The nut moves an actuator's push rod. Datum: the rod's rear face, rod drawn in; sizes in mm.

- Screw: Tr12x2, 3.6 N m at 90 rpm, greased.
- Rod: 25 outside, threaded M22x1.5 for 16, bore 20 beyond 18. An M4 set screw 21 ahead, opposite the switches, must stop it unscrewing.
- Tube: three grooves, one by the set screw and one 90° to each side, 4.4 wide, 13.7 to 15.2 from the axis.
- Switches, fourth side: 2.4 rollers, 14.7 to 18.3 out. Their tops stand 8 above the mid-plane, trip near 6.4 and may go down to 4.4. They trip with centres 7.1 behind and 151.1 ahead, at travels of 0 and 150.
- Stops: rings 35.5 behind (18.4 across) and 178 ahead (19.6 across), each met 2.5 past the stroke.

Push 4000 N, one tenth duty, 60,000 a year.

One acetal moulding can be nut, key and cam. A core that unscrews forms the inner thread.

The Tr12x2 thread is 30 mm long, fifteen turns, so 4000 N gives 7.7 MPa. The rod screws onto 14 mm of M22x1.5 up to a flange 25 mm across and 3 mm thick. If the thread took no share, the rod's edge would press on the flange with about 37 MPa, the hardest-worked spot. Ahead of the thread a 19.7 mm pilot centres the rod, and a slot in it takes the set screw.

Three lugs, 4.1 mm wide and 27.5 mm long, run in the grooves. The torque puts about 83 N on each.

On the fourth side an arm carries the cam. Its 2 mm flat lies 4.4 mm above the mid-plane, and a ramp 7 mm long and 5 mm high at each end presses the rollers down gently from either direction.

The body reaches 33 mm behind the datum and 25.5 mm ahead, which leaves the 2.5 mm to each stop.

The part in CadQuery (millimetres):

```python
"""Drive nut.

Z runs ahead from the nut's rear end, so the datum, the rod's rear face, is at Z = 33.
Y is up, and the switches lie toward -X.
"""

import math

import cadquery as cq

FINE_DRAFT = 0.6
SCREW_D = 12
NUT_LENGTH, NOSE_D, NUT_BORE = 58.5, 18.2, 13
TR_FROM, TR_TO = 3, 33  # the nut's power thread
NUT_D = 22
NUT_THREAD = 14
PILOT = 19.7
LUG_Z, LUG_WIDTH, LUG_R, LUG_ANGLES = 5.5, 4.1, 14.9, (-90, 0, 90)
FLANGE_Z = 30
FLANGE_D = 25
FLANGE_T = 3
CAM_Y, CAM_REACH, CAM_WIDTH, CAM_FLAT, CAM_RAMP, CAM_RISE = 4.4, 18.6, 5, 2, 7, 5  # centred on the flange's rear face
LOCK_D, LOCK_Z = 4, 21  # a set screw in the rod stands in a slot of the pilot
ROD_D = 25


def turned(*points):
    """A solid of revolution about Z from (radius, z) corners."""
    return cq.Workplane("XZ").polyline(points).close().revolve(360, (0, 0, 0), (0, 1, 0))


def nut_bore():
    """Tr12x2, behind a mouth that clears the screw's run-out."""
    r = SCREW_D / 2
    rear = NUT_BORE / 2 + (NUT_LENGTH - TR_TO) * math.tan(math.radians(FINE_DRAFT))
    return turned((0, 0), (NUT_BORE / 2, 0), (r, TR_FROM), (r, TR_TO),
                  (NUT_BORE / 2, TR_TO), (rear, NUT_LENGTH), (0, NUT_LENGTH))


top, toe, cam = FLANGE_Z + FLANGE_T, CAM_Y + CAM_RISE, CAM_FLAT / 2 + CAM_RAMP
nut = turned((0, 0), (NOSE_D / 2, 0), (NOSE_D / 2 + 0.5, FLANGE_Z), (FLANGE_D / 2, FLANGE_Z), (FLANGE_D / 2 - 0.05, top), (NUT_D / 2, top),
             (NUT_D / 2, top + NUT_THREAD), (PILOT / 2, top + NUT_THREAD + 1), (PILOT / 2 - 0.1, NUT_LENGTH - 0.6), (PILOT / 2 - 0.5, NUT_LENGTH), (0, NUT_LENGTH))

arms = [(angle, LUG_R, LUG_WIDTH, 0, LUG_Z - FLANGE_Z) for angle in LUG_ANGLES] + [(180, CAM_REACH - 1, 2.4, toe - 1.4, -FLANGE_T)]  # lugs, and the cam's arm
for angle, reach, width, y, back in arms:
    for length in (back, FLANGE_T):
        arm = (
            cq.Workplane("XY", origin=(0, y, FLANGE_Z))
            .transformed(rotate=(0, 0, angle))
            .rect(reach, width, centered=(False, True))
            .extrude(length, taper=FINE_DRAFT)
        )
        nut = nut.union(arm)

# the cam that presses the limit switches
nut = nut.union(
    cq.Workplane("YZ", origin=(-CAM_REACH, 0, FLANGE_Z))
    .polyline([(toe, -cam), (toe + 0.9, -cam), (toe + 1, 0), (toe + 0.9, cam), (toe, cam), (CAM_Y, CAM_FLAT / 2), (CAM_Y, -CAM_FLAT / 2)])
    .close()
    .extrude(CAM_WIDTH)
)

flare = 2 * (2 * LOCK_D) * math.tan(math.radians(FINE_DRAFT))
slot = (
    cq.Workplane("XY", origin=(ROD_D / 2 - LOCK_D / 2 - 0.25, 0, top + LOCK_Z - LOCK_D + 1))
    .rect(LOCK_D, LOCK_D + 0.1)
    .workplane(offset=2 * LOCK_D)
    .rect(LOCK_D + flare, LOCK_D + 0.1 + flare)
    .loft(ruled=True)
)

result = nut.cut(slot).cut(nut_bore())
```
